A flat-sided gas tank is closed by two stainless ends of 4 mm sheet, 384 wide and 294 mm high. We need a stiffener for them, one piece for all places.

- Two stand upright on each end's inner face, which is flat over 270 mm of height.
- Measured from the end's centre, they stand at x = ±80 on one end, beside a boss of 124 mm diameter. On the other they stand at x = ±56, beside a boss of 86 mm; hollows 4 mm deep are pressed into that end.
- Load: 0.07 MPa from inside in service, full vacuum once before filling.
- On the second end, an 18 mm pin sweeps past below the centre, on a radius of 125 mm and out to x = ±59. Its tip stays 16 mm off the inner face.
- Dry SF6 with traces of arc products.
- 2,000 a year.

Vacuum is the worst case. At x = ±80 a bar carries a strip about 136 mm wide: 0.1 x 136 x 294² / 8 = 147 N m.

A bar on edge, 5 mm thick and 25 mm high, works together with the sheet. With 60 mm of the 4 mm end as its flange, the section modulus is about 1,090 mm³ and the stress at mid-length 135 MPa, which 304L bears. That grade also welds to the end without trouble.

The bending moment fades toward the ends, and so does the bar: full height over the middle 100 mm, then a straight taper to 3 mm toes. By the same sum the taper passes yield toward its toes, where the end's rim carries part of the load; the vacuum must be tested. On the second end the bars also bridge the hollows, with gaps of about 25 mm where no sheet touches them. The sum does not cover these, so that end needs the vacuum test too. Where the pin passes, the bar is only about 11 mm high, which leaves nearly 5 mm. The length of 264 mm keeps the toes on the flat, off the bends.

The outline is laser-cut from sheet, so the taper costs nothing extra.

The part in FreeCAD (millimetres):

```python
"""End bar. Here x runs along the bar, which stands upright on the end, and z = 0 is its edge on the end's inner face."""

import FreeCAD as App
import Part
from FreeCAD import Vector

RIB_T = 5
END_BAR_H = 25
END_BAR_L = 264
END_BAR_BACK = 100
END_BAR_TOE = 3


def both_sides(*corners):
    """The corners of a right half, followed by those of the left."""
    return [*corners, *[(-x, z) for x, z in corners[::-1]]]


corners = both_sides((END_BAR_L / 2, 0), (END_BAR_L / 2, END_BAR_TOE), (END_BAR_BACK / 2, END_BAR_H))
points = [Vector(x, -RIB_T / 2, z) for x, z in corners]
profile = Part.Face(Part.makePolygon(points + points[:1]))

result = profile.extrude(Vector(0, RIB_T, 0))
Part.show(result)
```
